In a gripper's 68 mm air cylinder, this piston travels 14 mm in 0.04 s at up to 8 bar (2.9 kN) and drives a rod; 400 are made a year. Heights count from the face that lands on a 26 mm boss: the rod enters from below, 15.95 mm across up to 3 mm, then 15.4 mm across from 3.5 to 5 mm with a flat 6.5 mm from the axis, and has an M8 thread in its end. The other stop, a ring from 60 to 68 mm across, meets the piston at 7 mm; inside that ring there are 2 mm more, and 5.7 mm within 16 mm. Round the boss a well 67 mm across leaves 4.5 mm below the landing face, and magnetic switches in the cylinder wall, 41 mm from the axis and 20.5° either side of the flat's direction, must sense the piston.

The piston has to stay square to the rod, seal, and keep its magnets in front of the switches. It is turned from 7075-T6, with rim, seal groove and pilot bore in one chucking so that they run true.

The rim is 67.7 mm across, 0.15 mm clear of the wall, so the rod guides and only the O-ring touches. Its groove is 63.7 mm across, which squeezes a 2.5 mm cord to 2.15 mm.

A 16 mm pilot centres the rod, and a milled pocket with a flat fixes the angle. An M8 button-head screw clamps the joint; its flat underside does not pull the piston off its pilot. A 1 mm pad thickens the floor under the head, and a small O-ring seat seals the rod's end.

The skirt reaches 3 mm down into the well. It fills space that would otherwise waste air, and gives depth under the two 6.1 mm magnet pockets, 27.5 mm out.

The part in build123d (millimetres):

```python
"""Piston. The face that lands on the boss is at z = 39; the rod enters from below."""

from math import cos, radians, sin
from build123d import *

PISTON_STROKE = 14
BORE_D = 68
ROD_D = 16
REAR = 90
HOUSING_H = 55
EDGE = 0.3
BOLT_EDGE = 0.4
RELIEF = 0.2  # between faces that pass without bearing
BORE_FLOOR = 32
PORT_SPREAD = 20.5
SPIGOT_H = 2
PISTON_PLAY = 0.3  # the rod guides the piston, and only its seal touches the bore
PISTON_HUB = BORE_FLOOR + PISTON_STROKE / 2
PISTON_TOP = HOUSING_H - SPIGOT_H - PISTON_STROKE / 2
PISTON_RIM = PISTON_HUB + 0.5
SKIRT_D, SKIRT_H, RECESS_D = 65, 3, 28
PISTON_CORD = 2.5
PISTON_GROOVE_D = 63.7
PISTON_GROOVE_W = 3.2
PISTON_GROOVE_Z = (PISTON_RIM + PISTON_TOP) / 2
ROD_SEAT_H = 5
TANG_D, TANG_H, TANG_FLAT = 15.4, 1.5, 6.5  # the rod's end has a flat that keys the magnets to the switch slots
KEY_D, KEY_FLAT, KEY_R = TANG_D + 0.3, TANG_FLAT + 0.05, 1.5  # its pocket in the piston
PAD_D, PAD_H = 20, 1  # under the screw's head
PISTON_HOLE = 8.4
ROD_END_SEAT_D, ROD_END_SEAT_H = 11.8, 1.15  # the seat grips an O-ring of 9 x 1.5 mm
MAGNET_D, MAGNET_H, MAGNET_R, MAGNET_PLAY = 6, 4, 27.5, 0.1  # about 4.7 mT at the switch slots
ROD_END = PISTON_HUB + ROD_SEAT_H
PILOT_TOP = ROD_END - TANG_H
SWITCH_ANGLES = (REAR - PORT_SPREAD, REAR + PORT_SPREAD)


def polar(r, angle):
    return r * cos(radians(angle)), r * sin(radians(angle))


def upward(places, z):
    """Seats on a face that looks up."""
    return [Pos(x, y, z) for x, y in places]


def downward(places, z):
    """Seats on a face that looks down, toward the rod."""
    return [Pos(x, y, z) * Rot(180, 0, 0) for x, y in places]


MAGNETS = [polar(MAGNET_R, a) for a in SWITCH_ANGLES]

with BuildPart() as piston:
    # Disc with its seal groove, and the pilot bore for the rod
    with BuildSketch(Plane.XZ):
        rim, low = (BORE_D - PISTON_PLAY) / 2, PISTON_HUB - SKIRT_H
        Polygon((0, PILOT_TOP), (ROD_D / 2, PILOT_TOP), (ROD_D / 2, PISTON_HUB + EDGE), (ROD_D / 2 + EDGE, PISTON_HUB),
                (RECESS_D / 2, PISTON_HUB), (RECESS_D / 2, low), (SKIRT_D / 2 - EDGE, low), (SKIRT_D / 2, low + EDGE),
                (SKIRT_D / 2, PISTON_RIM), (rim - EDGE, PISTON_RIM), (rim, PISTON_RIM + EDGE), (rim, PISTON_TOP - EDGE),
                (rim - EDGE, PISTON_TOP), (PAD_D / 2, PISTON_TOP), (PAD_D / 2, PISTON_TOP + PAD_H), (0, PISTON_TOP + PAD_H), align=None)
        with Locations((PISTON_GROOVE_D / 2, PISTON_GROOVE_Z)):
            Rectangle(PISTON_CORD, PISTON_GROOVE_W, align=(Align.MIN, Align.CENTER), mode=Mode.SUBTRACT)
    revolve(axis=Axis.Z)

    # Keyed pocket for the rod's end; its flat lies on the magnets' side
    with BuildSketch(Plane.XY.offset(PILOT_TOP)) as key:
        Circle(KEY_D / 2)
        with Locations((0, KEY_FLAT)):
            Rectangle(KEY_D, KEY_D, align=(Align.CENTER, Align.MIN), mode=Mode.SUBTRACT)
        fillet(key.vertices().group_by(Axis.Y)[-1], KEY_R)
    extrude(amount=TANG_H, mode=Mode.SUBTRACT)
    with Locations(*downward([(0, 0)], ROD_END)):
        CounterBoreHole(PISTON_HOLE / 2, ROD_END_SEAT_D / 2, ROD_END_SEAT_H)
    with Locations((0, 0, PISTON_TOP + PAD_H)):
        CounterSinkHole(PISTON_HOLE / 2, PISTON_HOLE / 2 + BOLT_EDGE, 1, 90)
    with Locations(*upward(MAGNETS, PISTON_TOP)):
        Hole((MAGNET_D + MAGNET_PLAY) / 2, MAGNET_H + RELIEF)

result = piston.part
```
